Please design the bar that carries a thigh cuff and a motion sensor above the knee of a measuring frame.

All heights are from the knee axis. Below, the bar slides into a yoke 8 mm thick, with a slot 12 mm wide that is open from 30 to 77 mm. M3 screws cross the slot at 49, 61 and 73 mm. The cuff's middle must be settable from 165 to 189 mm in steps of 6, always with two screws. The cuff is held by two M3 screws, 20 mm apart one above the other.

The sensor's board is 17 × 26 mm, on two M2 screws 20 mm apart. It belongs between yoke and cuff, with its wires leaving to the rear.

With the knee against its stop, the cuff loads the bar fore and aft with 17 N m about the knee axis. The top must stay below 230 mm at the longest setting. Ten a year, worn over clothing.

The bar is weakest where the cross holes pierce its tongue, so that section comes first. The tongue is 11.9 mm wide and 5 thick. A 3.2 mm hole leaves 1.8 × 11.9² / 6 = 42.5 mm³. The shortest setting is the worst: its upper screw, at 61 mm, sees 17 × 104/165 = 10.7 N m, which is 252 MPa. 6061-T6 yields at about that, so the bar is 7075-T6.

It is laser-cut from 5 mm sheet, and only the tongue is milled, because only the tongue has to fit. Six cross holes, 6 mm apart, give the 24 mm of settings with two screws each time.

Above the tongue the bar widens to 19 mm. Its shoulders land on the yoke before the tip reaches the slot's floor. M3 threads take the cuff, and an M2 pair the sensor between cuff and yoke. The bar ends 21 mm above the cuff's middle, at 210 mm when fully out.

The part in OpenSCAD (millimetres):

```openscad
// Thigh bar.

$fn = 96;
eps = 0.01;

SLOT_W = 12;
CORNER_R = 2;
CROSS_HOLE_D = 3.2;  // the length screws pass one leg and the tongue, and are threaded into the other leg
BAR_W = 19;
BAR_T = 5;
TONGUE_W = SLOT_W - 0.1;
TONGUE_R = 3;
THIGH_TIP = 39;
THIGH_TONGUE = 46;
THIGH_TOP = 192;
THIGH_CROSS_HOLES = [4 : 6 : 34];  // settings of -6 to 18, each with two screws 12 apart
BAR_HOLE_D = 3.4;
THIGH_HOLES = [98];
SMALL_HOLE_D = 1.5;
THIGH_SMALL_HOLE = 148;
THIGH_BAND_Y = 171;
BAND_SCREW_PITCH = 20;
IMU_SCREW_PITCH = 20;
THIGH_IMU = [2, 128];

// A strip from y = 0 up, with its two corners at y = 0 rounded.
module strip(width, length, radius) {
    hull() {
        for (side = [-1, 1])
            translate([side * (width / 2 - radius), radius])
                circle(radius);
        translate([-width / 2, radius])
            square([width, length - radius]);
    }
}

module outline() {
    // round the inner corners at the shoulders
    offset(r = -CORNER_R) offset(delta = CORNER_R) {
        translate([0, THIGH_TIP])
            strip(TONGUE_W, THIGH_TONGUE + eps, TONGUE_R);
        translate([0, THIGH_TOP])
            mirror([0, 1])
                strip(BAR_W, THIGH_TOP - THIGH_TIP - THIGH_TONGUE, TONGUE_R);
    }
}

module hole(d, x, y) {
    translate([x, y, 0])
        cylinder(d = d, h = BAR_T + 2 * eps, center = true);
}

function pair(middle, pitch) = [middle - pitch / 2, middle + pitch / 2];

difference() {
    linear_extrude(BAR_T, center = true)
        outline();

    for (y = THIGH_CROSS_HOLES)
        translate([0, THIGH_TIP + y, 0])
            rotate([0, 90, 0])
                cylinder(d = CROSS_HOLE_D, h = BAR_W, center = true);

    for (y = pair(THIGH_IMU[1], IMU_SCREW_PITCH))
        hole(2, THIGH_IMU[0], y);
    for (y = pair(THIGH_BAND_Y, BAND_SCREW_PITCH))
        hole(3, 0, y);
    for (y = THIGH_HOLES)
        hole(BAR_HOLE_D, 0, y);
    hole(SMALL_HOLE_D, 0, THIGH_SMALL_HOLE);
}
```
